This cover closes a power take-off's gear housing and carries its cable-operated shift.

Datum: joint face; x from its centreline, y along it, h outward (mm).

- Housing opening: 73 wide, y −19 to 121. Six M8 screws at x ±50, y −19.6, 56 and 117.6.
- Stud nut to clear: radius 12 about y −35.8 at the joint face. Its 3/8 in stud leans 60 degrees from h, toward the cover, and ends at y −30, h 3.3.
- Fork rail, 16 diameter: along x at y −6, h 21, clamped by an M6 screw. The screw's end of the rail steps down to 9.95 and presses a copper washer against a seat at x 32.5; the other end, at x −40, is pressed in and has a 12.5 x 2 O-ring. The fork's hub needs 62.4.
- Lever pivot, 15.95 diameter: along h at y 34, with a 16 x 2.5 O-ring and a washer at h 49.5.
- Shift plate on the pivot: h 19.1 to 23, swings 60 degrees. The cover stops it at both ends, against 19 N m: an ear on the plate, reaching x 35.3 at one end and −35.3 at the other, lands at y 46.4.
- Sprung poppet, 13.95 diameter: y 52, spring seat at h 45.5.
- Switch, M16 x 1.5: along x at y 34, h 21, seat at x 39.5.
- Cable bracket: two M8 threads at x ±31.5, y 44, h 47.
- Oil inside, road salt outside. 4,000 a year.

So many bores and seats in one thin shell suit a die casting: A380 aluminium, machined only where something seats or slides, then painted. Walls are about 4 mm, and the joint plate is 6 mm thick and 116 x 158.7 mm. Draft lets the casting leave the die.

A hump 81 mm wide and 38 mm high covers fork and plate, then slopes down to the joint where nothing stands below. A boss rises to the lever's seat and gives the pivot 22.5 mm of plain bore under the O-ring's recess. The poppet's bore beside it is blind, so it needs no seal.

Inside, bosses hold the rail at both sides. The switch's boss also stops the plate at one end of its swing, and a 4 mm rib opposite stops it at the other. With the ears bearing about 33 mm from the pivot, each stop takes 19/0.033 = 580 N.

The joint plate's upper edge is scooped out for the stud nut. The scoop reaches y −23.8, which leaves about 4 mm to the stud's tip.

The part in FreeCAD (millimetres):

```python
"""Shift cover."""

import math

import FreeCAD as App
import Part
from FreeCAD import Vector

NUT_ROOM_R = 12
NUT_NOTCH = 6.5
EAR_THREAD = (8, 1.25, 10, 12.5)
SWITCH_THREAD = (16, 1.5, 12, 12)
M8_CLEAR = 9
COVER_W, COVER_START, COVER_END, COVER_T, COVER_R = 116, -30.3, 128.4, 6, 8
COVER_SCREWS = [(side * 50, y) for side in (1, -1) for y in (-19.6, 56, 117.6)]
DIE_DRAFT, DIE_STOCK, COVER_WALL = 2, 0.6, 4
HUMP_W, HUMP_H, HUMP_BREAK, HUMP_END = 81, 38, 54, 125
RELIEF_START, RELIEF_END, RELIEF_DEPTH = -8, 46, 2
RAIL_Y, RAIL_H, RAIL_BORE, RAIL_BOSS_X, RAIL_BOSS_R = -6, 21, 16, 31.5, 12
RAIL_SINK_D, RAIL_SCREW_X, RAIL_SEAT_X, RAIL_STEP_BORE = 21, 36, 32.5, 10
PIVOT_Y, PIVOT_BORE, PIVOT_BOSS, PIVOT_BOSS_START, PIVOT_BOSS_END, PIVOT_BOSS_H = 34, 16, 40, 16, 68, 50
PIVOT_SEAT_D, PIVOT_SEAT_H, RING_RECESS_D, RING_RECESS_H = 33, 49.5, 20.2, 3.3
EAR_X, EAR_Y, EAR_R, EAR_H, EAR_FOOT = 31.5, 44, 7.5, 47, 30
SWITCH_SEAT_X, SWITCH_SEAT_D = 39.5, 28
PIVOT_PLAY = 0.7
PLATE_H = 19.1
PLATE_T = 3.9
PLATE_SEAT_H = PLATE_H + PLATE_T + PIVOT_PLAY
DETENT_R = 18
POPPET_BORE = 14
POPPET_TOP = 45.5

ORIGIN = Vector(0, 0, 0)
X_AXIS = Vector(1, 0, 0)
Z_AXIS = Vector(0, 0, 1)


def bore(axis, at, d, depth):
    """Cylinder from a point along the axis, or against it if the depth is negative."""
    return Part.makeCylinder(d / 2, abs(depth), at, axis * depth)


def tapped_hole(axis, at, d, pitch, thread, depth):
    return bore(axis, at, d, -thread).fuse(bore(axis, at, d - pitch, -depth))


def wedge(width, length, height, draft):
    """Block standing on the origin; only its two sides across x are drafted."""
    foot = width / 2
    top = foot - height * math.tan(math.radians(draft))
    y = -length / 2
    profile = Part.makePolygon([
        Vector(-foot, y, 0),
        Vector(-top, y, height),
        Vector(top, y, height),
        Vector(foot, y, 0),
        Vector(-foot, y, 0),
    ])
    return Part.Face(profile).extrude(Vector(0, length, 0))


def round_end(r, height, draft, x, y, start, angle):
    """Sector of a drafted round post at x, y, from the start angle on."""
    top_r = r - height * math.tan(math.radians(draft))
    post = Part.makeCone(r, top_r, height, ORIGIN, Z_AXIS, angle)
    return post.rotated(ORIGIN, Z_AXIS, start).translated(Vector(x, y, 0))


def drafted(width, length, r, at, height, draft):
    """Rounded block standing on a centre point; it narrows upwards, or widens if the draft is negative."""
    x, y = width / 2 - r, length / 2 - r
    block = wedge(width, 2 * y, height, draft)
    parts = [wedge(length, 2 * x, height, draft).rotated(ORIGIN, Z_AXIS, 90)]
    for side_x, side_y, start in ((1, 1, 0), (-1, 1, 90), (-1, -1, 180), (1, -1, 270)):
        parts.append(round_end(r, height, draft, side_x * x, side_y * y, start, 90))
    return block.multiFuse(parts).removeSplitter().translated(at)


def drafted_slot(length, d, at, height, draft):
    """Block with round ends along x, standing on a centre point."""
    x = (length - d) / 2
    block = wedge(d, 2 * x, height, draft).rotated(ORIGIN, Z_AXIS, 90)
    ends = [
        round_end(d / 2, height, draft, x, 0, -90, 180),
        round_end(d / 2, height, draft, -x, 0, 90, 180),
    ]
    return block.multiFuse(ends).removeSplitter().translated(at)


def hump(wall):
    """The cover's hump, or the room that lies a wall inside it."""
    nose_r, top, low = HUMP_H - RAIL_H - wall, HUMP_H - wall, -DIE_STOCK
    lean = math.tan(math.radians(DIE_DRAFT))
    nose_y = RAIL_Y - nose_r + lean * nose_r
    points = [
        (RAIL_Y - nose_r - lean * (RAIL_H - low), low),
        (HUMP_END - 1.5 * wall, low),
        (HUMP_END - 1.5 * wall - 0.3, COVER_T - wall / 2),
        (HUMP_BREAK - wall / 4, top),
        (nose_y, top),
    ]
    profile = Part.makePolygon([Vector(-HUMP_W, y, z) for y, z in points + points[:1]])
    body = Part.Face(profile).extrude(Vector(2 * HUMP_W, 0, 0))
    nose = [e for e in body.Edges
            if e.CenterOfMass.distanceToPoint(Vector(0, nose_y, top)) < 0.01]
    body = body.makeFillet(nose_r, nose)
    sides = wedge(HUMP_W - 2 * wall, 3 * HUMP_END, 2 * HUMP_H, DIE_DRAFT / 2 + wall / 8)
    return body.common(sides.translated(Vector(0, 0, low)))


def cover_room():
    """What the die's core forms, with stock under the pivot."""
    boss_l = PIVOT_BOSS_END - PIVOT_BOSS_START
    boss_y = (PIVOT_BOSS_START + PIVOT_BOSS_END) / 2
    room = hump(COVER_WALL).fuse(
        drafted(PIVOT_BOSS - 2 * COVER_WALL + 2, boss_l - 2 * COVER_WALL + 2, 3,
                Vector(0, boss_y, RAIL_H), PIVOT_BOSS_H - 6 - RAIL_H, DIE_DRAFT)
    )
    # hollows under the ears
    room = room.fuse(
        drafted_slot(2 * (EAR_X - EAR_R) + 3, 2 * (EAR_R - COVER_WALL) + 2,
                     Vector(0, EAR_Y, RAIL_H), EAR_H - COVER_WALL - RAIL_H, DIE_DRAFT)
    ).removeSplitter()
    for y, d in ((PIVOT_Y, PIVOT_BORE), (PIVOT_Y + DETENT_R, POPPET_BORE)):  # tubes for pivot and poppet
        room = room.cut(Part.makeCone(d / 2 + COVER_WALL - 0.5, d / 2 + COVER_WALL + 0.5,
                                      PIVOT_BOSS_H - PLATE_SEAT_H, Vector(0, y, PLATE_SEAT_H - DIE_STOCK)))
    # a rib ties them to the boss
    room = room.cut(
        drafted(COVER_WALL + 3, boss_l + 4, 2,
                Vector(0, PIVOT_BOSS_START + 2 + (boss_l + 4) / 2, HUMP_H - 2 * COVER_WALL - 1),
                PIVOT_BOSS_H / 2, -DIE_DRAFT)
    )
    # bosses for rail and switch
    boss_z = RAIL_H - RAIL_BOSS_R
    for side in (1, -1):
        room = room.cut(
            drafted(20, 4 * RAIL_BOSS_R, 3, Vector(side * (RAIL_BOSS_X + 10.3), RAIL_Y - RAIL_BOSS_R, boss_z),
                    HUMP_H, -0.75 * DIE_DRAFT)
        )
    for side, width in ((1, 2 * RAIL_BOSS_R), (-1, COVER_WALL)):  # the switch's boss and a rib across from it stop the fork plate
        room = room.cut(
            drafted(20, width, 1, Vector(side * (RAIL_BOSS_X + 10.3), PIVOT_Y + RAIL_BOSS_R - width / 2, boss_z),
                    HUMP_H, -0.75 * DIE_DRAFT)
        )
    for x in (EAR_X, -EAR_X):
        room = room.cut(Part.makeCone(EAR_R - 1, EAR_R, EAR_H - EAR_FOOT, Vector(x, EAR_Y, EAR_FOOT)))
    return room.removeSplitter()


def cover_outside():
    """What the die's cavity forms, with stock on the joint face."""
    lean = math.tan(math.radians(DIE_DRAFT))
    plate_h = COVER_T + DIE_STOCK
    cover = drafted(COVER_W, COVER_END - COVER_START, COVER_R,
                    Vector(0, (COVER_START + COVER_END) / 2, -DIE_STOCK), plate_h, DIE_DRAFT)
    cover = cover.cut(Part.makeCone(NUT_ROOM_R, NUT_ROOM_R + lean * plate_h, plate_h,
                                    Vector(0, COVER_START + NUT_NOTCH - NUT_ROOM_R, -DIE_STOCK)))  # clears the top stud's nut
    # relief under the switch
    cover = cover.cut(
        drafted(COVER_W / 2, RELIEF_END - RELIEF_START, 2,
                Vector(HUMP_W / 2 - 3 + COVER_W / 4, (RELIEF_START + RELIEF_END) / 2, COVER_T - RELIEF_DEPTH),
                RELIEF_DEPTH, -10 * DIE_DRAFT)
    )
    cover = cover.fuse(hump(0))
    boss_h = PIVOT_BOSS_H - RAIL_H
    foot = lean * boss_h
    cover = cover.fuse(
        drafted(PIVOT_BOSS + 2 * foot, PIVOT_BOSS_END - PIVOT_BOSS_START + 2 * foot, 5 + foot,
                Vector(0, (PIVOT_BOSS_START + PIVOT_BOSS_END) / 2, RAIL_H), boss_h, DIE_DRAFT)
    )
    # ears for the cable's bracket
    ear_h = EAR_H - HUMP_H + 1
    foot_r = EAR_R + lean * ear_h
    cover = cover.fuse(
        drafted_slot(2 * EAR_X + 2 * foot_r, 2 * foot_r, Vector(0, EAR_Y, HUMP_H - 1), ear_h, DIE_DRAFT)
    ).removeSplitter()
    ear_roots = [
        e for e in cover.Edges
        if abs(abs(e.CenterOfMass.x) - PIVOT_BOSS / 2) < 1
        and abs(e.CenterOfMass.y - EAR_Y) < EAR_R + 1
        and e.CenterOfMass.z > HUMP_H + 1
        and e.Length < 2 * EAR_R + 1
    ]
    return cover.makeFillet(2, ear_roots)


cover = cover_outside().cut(cover_room())
cover = cover.cut(Part.makeBox(2 * COVER_W, 3 * COVER_END, 2 * DIE_STOCK,
                               Vector(-COVER_W, -1.5 * COVER_END, -2 * DIE_STOCK)))
for x, y in COVER_SCREWS:
    cover = cover.cut(bore(Z_AXIS, Vector(x, y, 0), M8_CLEAR, COVER_T))
cover = cover.cut(
    Part.makeBox(PIVOT_BOSS, 3 * DETENT_R, 2 * DIE_STOCK,
                 Vector(-PIVOT_BOSS / 2, PIVOT_Y - DETENT_R, PLATE_SEAT_H - 2 * DIE_STOCK))
)

pivot = Vector(0, PIVOT_Y, PIVOT_SEAT_H)
cover = (
    cover.cut(bore(Z_AXIS, pivot, PIVOT_SEAT_D, 3))
    .cut(bore(Z_AXIS, pivot, RING_RECESS_D, -RING_RECESS_H))
    .cut(bore(Z_AXIS, pivot, PIVOT_BORE, -PIVOT_SEAT_H))
    .cut(bore(Z_AXIS, Vector(0, PIVOT_Y + DETENT_R, 0), POPPET_BORE, POPPET_TOP))
)
for x in (EAR_X, -EAR_X):
    cover = cover.cut(tapped_hole(Z_AXIS, Vector(x, EAR_Y, EAR_H), *EAR_THREAD))

rail_screw = Vector(RAIL_SCREW_X, RAIL_Y, RAIL_H)
switch = Vector(SWITCH_SEAT_X, PIVOT_Y, RAIL_H)
cover = (
    cover.cut(bore(X_AXIS, rail_screw, RAIL_SINK_D, 6))
    .cut(bore(X_AXIS, rail_screw, RAIL_STEP_BORE, -6))
    .cut(bore(X_AXIS, Vector(RAIL_SEAT_X, RAIL_Y, RAIL_H), RAIL_BORE, -HUMP_W))
    .cut(bore(X_AXIS, switch, SWITCH_SEAT_D, 3))
    .cut(tapped_hole(X_AXIS, switch, *SWITCH_THREAD))
)

result = cover.removeSplitter()
Part.show(result)
```
